The front half of a guide robot's body needs a smooth skin, 100 a year, that the public will lean on with up to 70 N. Its form is given: 558 mm wide and 245 deep at 520 mm above the floor, narrowing to the neck at 1,192, with a rear half meeting it at the widest plane. From that plane and the floor: frame tabs with M5 threads lie 12 mm inside the skin, 20 mm forward, at about 594, 841 and 990 mm height on both flanks. Rubber pads of 8 mm on them seat the shell. At 330, a boss glued inside each flank, 16 mm forward, slides into a slot in the frame. Spacers of 10 mm for the side panels come out through the flanks at 815 and 965, 14 mm forward. A screen surround of 336 × 198 mm, with a flange bonded behind the skin, is centred at 960, and a printer hatch 160 mm wide spans 646 to 842, hinged at its upper edge. A lidar looks out between 220 and 251 mm, all across the front. Six sonar sleeves of 19.8 mm sit at 519, spaced 29°. Loudspeakers of 2 inches face out at 646, 28 mm forward. On the middle line sit a 5 mm ticket lamp at 635 and the two eyes of a glued-on tie: an 18 mm camera at 1,096 and a 10 mm microphone at 1,149. The base's top lies at 144.

A metre-tall skin in this number is vacuum formed: ABS with a 4 mm wall, routed, drilled in a jig and painted. The sheet must start at 6 mm. At 520 mm height the skin runs some 870 mm round where the flat sheet spanned 558, so it thins to about 3.8 mm on average. It parts at the widest plane and leans in by 1.6° from there, so it leaves the form freely. The edge stops 0.5 mm short of the plane, half of a 1 mm seam.

The lidar slot would cut the shell in two. It ends 44 mm before the seam on each flank, and those strips hold the lower part.

The screen window is 338 × 200 mm, 1 mm clear all round. The hatch opening has 1 mm at the sides and below, but 6 mm above, where the hinged edge swings. That leaves a strip of skin 12 mm high and 162 long under the screen window. Alone, it would see about 49 MPa from 70 N at its middle, and ABS yields at 40 or so. The surround's flange behind it has to take that load, so it must be bonded along this strip too.

Sonar holes are 20 mm and speaker holes 44. The six fixing holes are 6.6 mm for M5 screws, which lets the shell shift 0.8 mm to line up with its other half. The foot is trimmed at 145 mm and dips to 132 in the middle, where the base falls away between the feet.

The model, in build123d:

```python
"""Front shell."""

import math
from bisect import bisect
from functools import cache
from itertools import accumulate
from build123d import *

ADD, CUT, KEEP = Mode.ADD, Mode.SUBTRACT, Mode.INTERSECT
FRONT, REAR, SIDES = -1, 1, (1, -1)  # the robot faces -y; its left side is +x
UP = (0, 0, 1)
AHEAD = (0, -1, 0)
BODY = (
    (95, 150, 130, 130, 2.4, 2.4, 0),
    (150, 189, 165, 165, 2.45, 2.4, 0),
    (225, 226, 197, 197, 2.55, 2.5, 0),
    (300, 253, 220, 218, 2.6, 2.55, 0),
    (400, 273, 238, 235, 2.7, 2.6, 0),
    (520, 279, 245, 242, 2.7, 2.6, 0),
    (650, 276, 242, 238, 2.7, 2.55, 0),
    (780, 267, 230, 226, 2.8, 2.5, 0),
    (880, 254, 212, 209, 2.95, 2.45, 0),
    (970, 236, 188, 188, 3.15, 2.4, 0),
    (1050, 210, 160, 162, 3.25, 2.35, 0),
    (1110, 179, 130, 134, 2.9, 2.25, 0),
    (1160, 138, 100, 105, 2.45, 2.1, 0),
    (1190, 101, 78, 82, 2.15, 2.0, 0),
    (1208, 70, 60, 62, 2.0, 2.0, 0),
)
HEAD = (
    (1202, 22, 20, 20, 2.0, 2.0, 0),
    (1204, 50, 44, 44, 2.0, 2.0, 0),
    (1207, 78, 66, 66, 2.1, 2.1, 0),
    (1214, 104, 89, 89, 2.2, 2.2, 0),
    (1229, 127, 118, 118, 2.3, 2.3, 0),
    (1254, 143, 140, 139, 2.4, 2.35, 0),
    (1286, 147, 147, 145, 2.4, 2.3, 0),
    (1320, 143, 142, 139, 2.35, 2.25, 0),
    (1348, 129, 127, 128, 2.25, 2.15, 0),
    (1368, 113, 109, 115, 2.05, 2.05, 0),
    (1386, 109, 103, 111, 2.0, 2.0, 0),
    (1408, 108, 102, 110, 2.0, 2.0, 0),
    (1440, 108, 102, 110, 2.0, 2.0, 0),
)
CAP = (
    (1400, 117, 119, 121, 2.0, 2.0, 12),
    (1440, 121, 125, 123, 2.05, 2.05, 12),
    (1480, 122, 128, 123, 2.1, 2.1, 12),
    (1520, 118, 125, 120, 2.1, 2.1, 12),
    (1555, 108, 112, 110, 2.1, 2.1, 12),
    (1582, 85, 87, 87, 2.1, 2.1, 12),
    (1596, 49, 49, 49, 2.0, 2.0, 12),
    (1600, 8, 8, 8, 2.0, 2.0, 12),
)
DRAFT = 1.6  # each half leans in from the parting
BODY_WALL = 4
SEAM = 1
BODY_FOOT = 145
BODY_TOP = 1192
TONGUE = ((0, 132), (16, 136), (34, 142), (52, BODY_FOOT))  # the front shell dips between the feet
ARM = ((530, -28, 98, 0.72), (646, -28, 98, 0.72), (760, -17, 81, 0.55), (900, -6, 68, 0.38), (1030, -2, 57, 0.3), (1140, 0, 50, 0.25))
HAND_Z, HAND_Y, HAND_R = ARM[1][:3]
SCREEN_WINDOW = (338, 860, 1060)  # width, lower and upper edge
HATCH_W = 160
HATCH_Z = (646, 842)
HATCH_GAP = 1
SWING_GAP = 6
LAMP_Z = 635
LAMP_HOLE = 5.1
SLOT_Z = (220, 251)
SLOT_BACK = -44.5
SONAR_Z = 519
SONAR_PITCH = 29
SONAR_SEAT = 20
TIE_EYES = ((1149, 10), (1096, 18))
TAB_INSET = 12
SHELL_SCREW_Y = 20
CHEST_TABS = ((HAND_Z, -66, 36, -52), (815, -14, 40, 26), (965, -14, 40, 26))  # height; lower edge, upper edge and shell screws from there
SPACER_Y = -14
SHELL_HOLE = 6.6
SPACER_HOLE = 12
SPEAKER_HOLE = 44


def curve(xs, ys):
    """The natural cubic spline through the values ys at xs."""
    steps = [b - a for a, b in zip(xs, xs[1:])]
    rates = [(b - a) / h for a, b, h in zip(ys, ys[1:], steps)]
    lean, bend = [0], [0]
    for i in range(1, len(steps)):
        pivot = 2 * (steps[i - 1] + steps[i]) - steps[i - 1] * lean[-1]
        bend.append((6 * (rates[i] - rates[i - 1]) - steps[i - 1] * bend[-1]) / pivot)
        lean.append(steps[i] / pivot)
    bend.append(0)
    for i in range(len(steps) - 1, 0, -1):
        bend[i] -= lean[i] * bend[i + 1]

    def value(x):
        i = min(max(bisect(xs, x) - 1, 0), len(steps) - 1)
        h, t = steps[i], x - xs[i]
        return ys[i] + t * (rates[i] - h * (2 * bend[i] + bend[i + 1]) / 6) + t * t * bend[i] / 2 + t**3 * (bend[i + 1] - bend[i]) / (6 * h)

    return value


def root(rising, low, high):
    """Where a rising function passes through zero."""
    for _ in range(32):
        middle = (low + high) / 2
        low, high = (middle, high) if rising(middle) < 0 else (low, middle)
    return low


def sin(degrees):
    return math.sin(math.radians(degrees))


def cos(degrees):
    return math.cos(math.radians(degrees))


def tan(degrees):
    return math.tan(math.radians(degrees))


def aim(at, way, across=None):
    """A place whose z axis points that way."""
    return Plane(origin=at, x_dir=across, z_dir=way).location


def axis_of(place):
    return Plane(place).z_dir


@cache
def columns(rows):
    """Each column of the rows as a smooth function of the way up the outline, from 0 to 1."""
    run = [0, *accumulate(math.dist(a[:2], b[:2]) for a, b in zip(rows, rows[1:]))]
    return [curve([s / run[-1] for s in run], column) for column in zip(*rows)]


@cache
def way_up(rows, z):
    return root(lambda s: columns(rows)[0](s) - z, 0, 1)


@cache
def surface(rows, side):
    """The skin of these rows, with the draft of its front or its rear half, or with none (0)."""

    def point(s, turn):
        z, half, front, back, full_front, full_back, parting = (column(s) for column in columns(rows))
        depth, full = (front, full_front) if cos(turn) > 0 else (back, full_back)
        radius = (abs(sin(turn) / half) ** full + abs(cos(turn) / depth) ** full) ** (-1 / full)
        x, y = radius * sin(turn), -radius * cos(turn)
        return Vector(x * (1 - side * y * tan(DRAFT) / half), y + parting, z)

    return point


def outward(point, s, turn):
    return (point(s, turn + 0.2) - point(s, turn - 0.2)).cross(point(s + 0.001, turn) - point(s - 0.001, turn)).normalized()


def lofted(point, inset, count, around):
    """The solid inside a surface, or inside one that lies inset behind it."""
    rings = []
    for i in range(count):
        s = i / (count - 1)
        ring = [point(s, turn) - outward(point, s, turn) * inset for turn in (97.5 + 360 * k / around for k in range(around))]
        if i in (0, count - 1):
            level = sum(p.Z for p in ring) / around
            ring = [Vector(p.X, p.Y, level) for p in ring]
        rings.append(Wire([Edge.make_spline(ring, periodic=True, parameters=list(range(around + 1)))]))
    return Solid.make_loft(rings)


@cache
def skin(rows, side, inset=0):
    return lofted(surface(rows, side), inset, *{BODY: (40, 48), HEAD: (30, 36), CAP: (20, 24)}[rows])


def spot(rows, z, turn):
    """A place on the skin, with z pointing out of it."""
    point, s = surface(rows, FRONT if cos(turn) > 0 else REAR), way_up(rows, z)
    way = outward(point, s, turn)
    return aim(point(s, turn), way, Vector(UP).cross(way))


def side_x(y, z):
    """The body's left flank."""
    _, half, front, back, full_front, full_back, _ = (column(way_up(BODY, z)) for column in columns(BODY))
    depth, full = (front, full_front) if y < 0 else (back, full_back)
    return (half - abs(y) * tan(DRAFT)) * (1 - abs(y / depth) ** full) ** (1 / full)


def flank(z, side):
    """A place on the seam at this height: z points out, y runs up the slope."""
    slope = side_x(0, z - 0.5) - side_x(0, z + 0.5)
    return aim((side * side_x(0, z), 0, z), (side, 0, slope), (0, side, 0))


def block(x0, x1, y0, y1, z0, z1, mode=ADD):
    with Locations(((x0 + x1) / 2, (y0 + y1) / 2, (z0 + z1) / 2)):
        Box(abs(x1 - x0), abs(y1 - y0), abs(z1 - z0), mode=mode)


def rod(d, z0, z1, places=((0, 0, 0),), mode=ADD):
    with Locations(*places), Locations((0, 0, (z0 + z1) / 2)):
        Cylinder(d / 2, abs(z1 - z0), mode=mode)


def bore(d, z0, z1, places=((0, 0, 0),)):
    rod(d, z0, z1, places, CUT)


def window(x, z, width, height, radius, plane=Plane.XZ):
    with BuildSketch(plane) as opening:
        with Locations((x, z)):
            SlotOverall(width, height) if 2 * radius >= height else RectangleRounded(width, height, radius)
    return opening.sketch


def half_shell(rows, side, wall, z0, z1, gap):
    """The front or rear half of a skin, between two heights."""
    parting = rows[0][6]
    with BuildPart() as shell:
        block(-300, 300, parting + side * gap / 2, side * 300, z0, z1)
        add(skin(rows, side), mode=KEEP)
        add(skin(rows, side, wall), mode=CUT)
    return shell.part


def on_tab(z, side, y, up, inset):
    return flank(z, side) * Pos(side * y, up, -inset)


def on_shell(place):
    """The same place, moved out along its z onto the body's flank."""
    at, way = place.position, axis_of(place)
    return place * Pos(0, 0, root(lambda d: abs(at.X + way.X * d) - side_x(at.Y, at.Z + way.Z * d), -5, 25))


PADS = {half: [on_tab(z, side, half * SHELL_SCREW_Y, up, TAB_INSET) for side in SIDES for z, _, _, up in CHEST_TABS] for half in (FRONT, REAR)}
SHELL_HOLES = {half: [on_shell(place) for place in PADS[half]] for half in (FRONT, REAR)}
SPACERS = [on_tab(z, side, SPACER_Y, 0, TAB_INSET) for side in SIDES for z, *_ in CHEST_TABS[1:]]
SPEAKERS = [on_tab(HAND_Z, side, HAND_Y, 0, TAB_INSET) for side in SIDES]
FRONT_SONARS = [spot(BODY, SONAR_Z, SONAR_PITCH * (k - 2.5)) for k in range(6)]
TIE_PORTS = [spot(BODY, z, 0) for z, _ in TIE_EYES]
LAMP = spot(BODY, LAMP_Z, 0)


def screen_window(gap=0):
    width, low, high = SCREEN_WINDOW
    return window(0, (low + high) / 2, width - 2 * gap, high - low - 2 * gap, 6 - gap)


def hatch_opening():
    low, high = HATCH_Z[0] - HATCH_GAP, HATCH_Z[1] + SWING_GAP
    return window(0, (low + high) / 2, HATCH_W + 2 * HATCH_GAP, high - low, 6)


def foot_trim():
    """What is trimmed off under the front shell."""
    with BuildSketch(Plane.XZ) as trim:
        with BuildLine():
            tongue = Spline(*[(-x, z) for x, z in TONGUE[:0:-1]], *TONGUE, tangents=[(1, 0), (1, 0)])
            Polyline(tongue @ 1, (250, BODY_FOOT), (250, 60), (-250, 60), (-250, BODY_FOOT), tongue @ 0)
        make_face()
    return trim.sketch


@cache
def front_blank():
    return half_shell(BODY, FRONT, BODY_WALL, TONGUE[0][1] - 1, BODY_TOP, SEAM)


@cache
def make_front_shell():
    with BuildPart() as shell:
        add(front_blank())
        for opening in (screen_window(), hatch_opening(), foot_trim()):
            extrude(opening, amount=300, dir=AHEAD, mode=CUT)
        block(-300, 300, -300, SLOT_BACK, *SLOT_Z, CUT)
        bore(SONAR_SEAT, -9, 3, FRONT_SONARS)
        bore(SHELL_HOLE, -9, 3, SHELL_HOLES[FRONT])
        bore(SPACER_HOLE, 0, 16, SPACERS)
        bore(SPEAKER_HOLE, 0, 16, SPEAKERS)
        bore(LAMP_HOLE, -9, 3, [LAMP])
        for place, (_, d) in zip(TIE_PORTS, TIE_EYES):
            bore(d, -9, 3, [place])
    return shell.part


result = make_front_shell()
```
